- Datum: elbow axis x at the origin, z up the arm when it hangs straight.
- Turned by the elbow drive: output face x = 43, 50 mm across, pilot 20, six M4 on a 38 mm circle. Peak 57 N m.
- Holds the forearm's twist drive, whose axis is vertical at y = 18. Its 62 mm flange seats at z = -97 from below; the 43 mm barrel and board reach up to z = -51; six M3 on a 54 mm circle. Peak 24 N m.
- The elbow's own cover, a barrel of 44 mm radius about x, out to x = ±31, turns inside this link.
- A 3.5 mm cable leaves the elbow drive's 10 mm bore outward and has to reach the twist drive's board.
- Cover halves seat at x = ±32, M3 at y = 12 and 24, z = -92.
- Payload: 5 kg, 500 mm below the elbow.
- A robot has two; 600 a year.

The link has to get from a face beside the elbow to a ring beneath it, round a cover that turns in between. I use a single cheek, 9 mm thick, and a strap that slopes in under the cover to a 10 mm ring. A second cheek would need a bearing of its own, and the elbow drive's crossed rollers already take the tilt.

The strap is weakest at its bend below the cheek, where the cable's slot leaves some 34 mm of width and the thickness is about 7.5. Payload and forearm bring some 32 N m sideways there, or 32,000 / 319 = 100 MPa. 7075-T6 carries that easily. The 43 mm bore runs on up the strap to clear the barrel.

The cable lies in a groove 7 mm wide and 4 deep down the cheek, then passes inward through a slot. Screw heads are sunk flush. Milling from billet gives both drive seats true to each other. The finish is anodised.

The model, in OpenSCAD:

```openscad
// Lower arm link.

$fn = 96;
eps = 0.01;

PLAY = 0.04;
LEAD_IN = 0.4;
COVER_TAP = 8;
PILOT_HEIGHT = 1.5;
CABLE_GROOVE = 4;

// The drive that the cheek sits on
output_d = 50;
output_circle = 38;
output_clear = 4.5;
output_head = 7;  // ISO 4762
output_m = 4;
pilot = 20;
tube = 12;

// The drive that the ring holds
gear_d = 62;
barrel = 43;
ring_circle = 54;
ring_thread = 3;
ring_count = 6;

// A link with a cheek on one drive, whose axis is x, and a cranked strap down to a ring on z.
face = 43;
thick = 9;
knee = -26;
ring_z = [-97, -87];
offset_y = 18;
flat = 32;
strap_half = 13;
// the strap's inner face: its x on the ring, the z at which it turns outward, and the z at which it meets the cheek
inner = 15;
turn = -66;
meet = -31;
cover_y = 6;
cover_thread = 3;

r = output_d / 2;
outer = face + thick;
top = ring_z[1];
low = offset_y - strap_half;
high = offset_y + strap_half;


// Rounds the inner corners of a profile.
module round_inner(radius) {
    offset(r = -radius) offset(delta = radius) children();
}

module slot(a, b, width) {
    hull() {
        translate(a) circle(d = width);
        translate(b) circle(d = width);
    }
}

// Turns x, y, z into y, z, x.
module across_x() {
    rotate([90, 0, 90]) children();
}

// A fitted bore with its lead-in, from its mouth up z.
module seat(d, depth) {
    translate([0, 0, -eps]) {
        cylinder(d = d, h = depth + eps);
        cylinder(d1 = d + 2 * LEAD_IN + 2 * eps, d2 = d - 2 * LEAD_IN, h = 2 * LEAD_IN + eps);
    }
}

module cheek_and_strap() {
    intersection() {
        translate([0, 60, 0]) rotate([90, 0, 0]) linear_extrude(120)
            round_inner(12) polygon([
                [face, r + 1], [outer, r + 1], [outer, knee], [flat, top + 4],
                [flat, top - eps], [inner, top - eps], [inner, turn], [face, meet]
            ]);
        // blends the bend of an offset strap
        across_x() linear_extrude(outer + 1) round_inner(30) {
            hull() {
                circle(r);
                polygon([[0, 0], [low, top + 12], [high, top + 12]]);
            }
            translate([low, top - 1]) square([high - low, 13]);
        }
    }
}

module ring() {
    height = ring_z[1] - ring_z[0];
    translate([0, offset_y, ring_z[0]]) difference() {
        linear_extrude(height) hull() {
            circle(gear_d / 2 + 1);
            square([2 * flat, 2 * strap_half], center = true);
        }
        for (k = [0 : ring_count - 1])
            rotate(180 / ring_count + 360 * k / ring_count)
                translate([ring_circle / 2, 0, -eps])
                    cylinder(d = ring_thread, h = height + 2 * eps);
    }
}

// The recess, cable hole and screw holes with which the link sits on the drive's output.
module output_seat() {
    across_x() translate([0, 0, face]) {
        seat(pilot + PLAY, PILOT_HEIGHT + 0.5);
        translate([0, 0, -eps]) cylinder(d = tube - 2, h = thick + 2 * eps);
        // Six of eight places: the two gaps clock the link and let its cable out.
        for (angle = [0, 45, 135, 180, 225, 315])
            rotate(angle) translate([output_circle / 2, 0, 0]) {
                translate([0, 0, -eps]) cylinder(d = output_clear, h = thick + 2 * eps);
                translate([0, 0, thick - output_m]) cylinder(d = output_head + 1, h = output_m + eps);
            }
    }
}

module cable_way() {
    across_x() {
        translate([0, 0, outer - CABLE_GROOVE]) linear_extrude(CABLE_GROOVE + eps)
            slot([0, 0], [0, knee - 5], 7);
        translate([0, 0, inner]) linear_extrude(outer - inner + eps)
            slot([0, knee - 4], [offset_y / 4, knee - 24], 7);
    }
}

module cover_threads() {
    for (side = [0, 1], k = [1, -1])
        mirror([side, 0, 0])
            translate([flat - COVER_TAP, offset_y + k * cover_y, top - 5])
                rotate([0, 90, 0]) cylinder(d = cover_thread, h = COVER_TAP + eps);
}

difference() {
    union() {
        cheek_and_strap();
        ring();
    }
    output_seat();
    cable_way();
    cover_threads();
    // the bore runs on up the strap
    translate([0, offset_y, ring_z[0]]) seat(barrel, -ring_z[0]);
}
```
